This part encloses the coil of a small solenoid valve and returns its magnetic flux from the top of the core to a steel washer under the coil. The coil unit lifts off a fixed upright tube. Heights are from the top of that tube's foot.

- Tube and core: 9.6 mm across, passing through the top.
- Nut: 14.3 mm across flats, its underside fixed at 22 mm. A wave washer below pushes the coil unit up against it with 30 N.
- Flux washer: 23.3 mm across, from 0.8 to 3.8 mm.
- Bobbin: 22.8 mm across, from 3.8 to 19.9 mm, loaded from below and potted in place.
- Coil lead: leaves sideways at 13.5 mm through a grommet made for a 5 mm hole.
- Flux: the moving plunger is 7.5 mm across; no section here should be smaller than its area.
- Room: a housing wall stands 13 mm from the axis, and the valve block lies 0.4 mm below the foot's top.
- Indoors, -10 to 70 °C. Make 3,000 a year.

The plunger's section is 44 mm², and the flux through it has to come back through this shell. I turn a cup from free-cutting soft steel, which carries flux well and machines quickly. It is coated against rust.

The outside is 25 mm across, 0.5 mm inside the room available. A 23 mm bore centres the bobbin with 0.1 mm all round. The mouth opens to 23.4 mm for the first 3.8 mm, so only 0.05 mm separates shell and flux washer.

The wall is thinnest there, at 0.8 mm, and still has pi/4 x (25² - 23.4²) = 61 mm². The roof is 2 mm thick; round its 9.8 mm hole the flux crosses pi x 9.8 x 2 = 62 mm². Both exceed the plunger's section. The hole leaves 0.1 mm round the tube, enough to slide off without adding much magnetic gap.

The cup is 22 mm high, so its roof meets the nut, and 20 mm deep inside, which clears the bobbin by 0.1 mm. One 5 mm side hole at 13.5 mm takes the grommet. The top edge is rounded to 2.5 mm.

The model, in CadQuery:

```python
"""Coil shell."""

import cadquery as cq

SHELL_D = 25
SHELL_H = 22
SHELL_R = 2.5
LEAD_H = 13.5
SHELL_BORE = 23
SHELL_ROOF = 2
SHELL_HOLE = 9.8
WASHER_SEAT = 23.4
WASHER_T = 3
WAVE_H = 0.8
GROMMET_HOLE = 5
SPOOL_Z = WAVE_H + WASHER_T

bore = cq.Workplane("XY").circle(SHELL_BORE / 2).extrude(SHELL_H - SHELL_ROOF)
washer_seat = cq.Workplane("XY").circle(WASHER_SEAT / 2).extrude(SPOOL_Z)
roof_hole = cq.Workplane("XY").circle(SHELL_HOLE / 2).extrude(SHELL_H + 1)
grommet_hole = (
    cq.Workplane("YZ")
    .center(0, LEAD_H)
    .circle(GROMMET_HOLE / 2)
    .extrude(-SHELL_D)
)

result = (
    cq.Workplane("XY")
    .circle(SHELL_D / 2)
    .extrude(SHELL_H)
    .faces(">Z")
    .edges()
    .fillet(SHELL_R)
    .cut(bore)
    .cut(washer_seat)
    .cut(roof_hole)
    .cut(grommet_hole)
)
```
